We need the swivel pin for a mower's front caster, 40,000 a year. Heights count from the underside of the fork's crown. The fork is 13.5 mm thick there, with a 7.92 mm bore that must hold the pin firmly. From 13.5 to 55.5 mm it turns in two plastic bearings of 8.3 mm bore. When the mower is lifted the pin must drop 8 mm and then be stopped on the upper bearing by a retaining clip, DIN 6799 size 7. Above this clip sit a nylon washer and a ring magnet, together 7 mm high on an 8.2 mm bore, kept by a second clip. The roller turns close below: 6 mm under the crown, at 6 mm from the pin's axis. A root can push with 50 N at the roller's axle, 48 mm below the crown. The pin lives in wet grass.

Bending is greatest where the pin leaves the fork: 50 N x 61.5 mm is 3.1 N m, or 61 MPa in an 8 mm shank. Stainless 304 carries that easily and needs no coating that the bearings would rub off.

At this number the pin is headed from wire, with little waste. The grooves are rolled, as is a knurl where the fork grips.

The head is 12 mm across and 2.4 mm thick. It bears on the crown from below, so the weight of a hanging caster can't pull the fork off, and it clears the roller by nearly 4 mm.

The first groove starts at 63.5 mm, which is the bearing's top at 55.5 plus the drop of 8. The second starts at 71.55 mm and leaves 7.1 mm between the grooves for washer and magnet. The magnet therefore never takes the blow of the drop; the lower clip does. Both grooves lie above the bearings, where the pin isn't bent. It ends 3.2 mm past the start of the upper groove, with a chamfer to lead it in.

The model, in FreeCAD:

```python
"""Caster stem. The knurl where it is pressed into the fork, below z = 13.5, isn't drawn."""

import FreeCAD as App
import Part
from FreeCAD import Vector

CASTER_PIN = 8
FORK_CROWN = 92
BUSH_FLANGE = 1.5
LIFT_DROP = 8  # how far a caster drops when the mower is lifted
STEM_COLLAR = (8.2, 9.8, 7)
RIM_Z = 146


def half_section(*points):
    """A face to revolve about Z, from (radius, z)."""
    corners = [Vector(r, 0, z) for r, z in points]
    return Part.Face(Part.makePolygon(corners + corners[:1]))


def boss(d, root, tip):
    """A round post or hole, d across."""
    return Part.makeCylinder(d / 2, tip - root, Vector(0, 0, root))


PIN_GROOVE = (7, 0.95)
DROP_GROOVE = RIM_Z + BUSH_FLANGE + LIFT_DROP - FORK_CROWN  # from under the head; its clip ends the caster's drop
STEM_GROOVES = (DROP_GROOVE, DROP_GROOVE + PIN_GROOVE[1] + STEM_COLLAR[2] + 0.1)  # the ring magnet lies between the two, and bears no load


def stem_profile():
    r, end = CASTER_PIN / 2, STEM_GROOVES[1] + 3.2
    return [(0, -2.4), (5.6, -2.4), (6, -2), (6, 0), (r, 0), (r, end - 0.6), (r - 0.6, end), (0, end)]


def grooved_pin(profile, *grooves):
    pin = half_section(*profile).revolve(Vector(0, 0, 0), Vector(0, 0, 1), 360)
    for z in grooves:
        pin = pin.cut(boss(12, z, z + PIN_GROOVE[1]).cut(boss(PIN_GROOVE[0], z, z + PIN_GROOVE[1])))
    return pin


result = grooved_pin(stem_profile(), *STEM_GROOVES)
Part.show(result)
```
